Three suspension arms of a rack-carrying robot each swing a few degrees on a pin like this, under up to 2.1 kN. From the frame's outer face, taken as zero, the pin's inner end sits in a 12 mm hole through 5 mm sheet. The arm, 40 mm thick, runs from 2 to 42 mm on two bronze bushes with a 14.96 mm bore, one in each end and 15 mm long. The two side arms carry their load between the pin's supports, but on the front arm the casters trail, and the load comes up as far as 20 mm behind the zero face. An outer stand with a 15 mm hole spans 44 to 64 mm, and an M6 set screw comes in at its middle, at 54 mm. The pin goes in from outside, through the stand, and must come out again for service. There is room beyond the stand. The yearly number is 1,200.

Supported at both ends, a side arm's pin bends most when the load is at the arm's middle. The frame takes 2,100 × 32 / 56.5 = 1,190 N, which makes 29 N·m there and about 89 MPa in a 14.92 mm shank. The front arm's load lies outside the supports, so there the frame takes 2,100 × 74 / 56.5 = 2,750 N. At the middle of the inner bush, 12 mm further out, that makes 33 N·m and about 101 MPa. Either is light work for the pin. I turn it from 42CrMo4, a steel that also stands up to rubbing in bronze.

A spigot 11.96 mm in diameter and 4.8 mm long enters the frame, and its shoulder sets the depth without reaching through the sheet. The shank has 0.04 mm of play in the bushes.

The set screw would raise a burr that jams in the stand when the pin is drawn. It therefore bears in a groove 8 mm wide and 12 mm in diameter, which lies inside the stand, where bending is small. The shank is 72 mm long, so 8 mm stands out to grip. Its outer end and the spigot are chamfered.

CAD program (OpenSCAD, mm):

```openscad
// Pivot pin. Its spigot stands in the frame, up to the shoulder at z = 0. The stand's set screw bears in the groove.

$fn = 96;

side_x = 165;
side_t = 5;
side_out = side_x + side_t;
rocker_x = 192;
rocker_t = 40;
pin_d = 15;
pin_play = 0.08;
pin_l = 72;
pin_spigot = [12, 4.8];  // diameter, length
pin_groove = [12, 8];    // diameter of the floor, width
pivot_gap = rocker_x - rocker_t / 2 - side_out;  // at each face of a rocker, for the flange of its bush
stand_t = 20;
stand_mid = rocker_t + 2 * pivot_gap + stand_t / 2;  // along the pin
lead_in = 0.5;

length = pin_spigot[1];
floor_r = pin_groove[0] / 2;
wide = pin_groove[1];
r = (pin_d - pin_play) / 2;
c = lead_in;
nose = (pin_spigot[0] - pin_play / 2) / 2;
z0 = stand_mid - wide / 2;
z1 = stand_mid + wide / 2;

// The half section (radius, z) of a round piece, to be revolved about z.
module turned(profile) {
    rotate_extrude() polygon(profile);
}

turned([
    [0, -length],
    [nose - c, -length],
    [nose, c - length],
    [nose, 0],
    [r - c, 0],
    [r, c],
    [r, z0],
    [floor_r, z0],
    [floor_r, z1],
    [r, z1],
    [r, pin_l - 2 * c],
    [r - 2 * c, pin_l],
    [0, pin_l]
]);
```
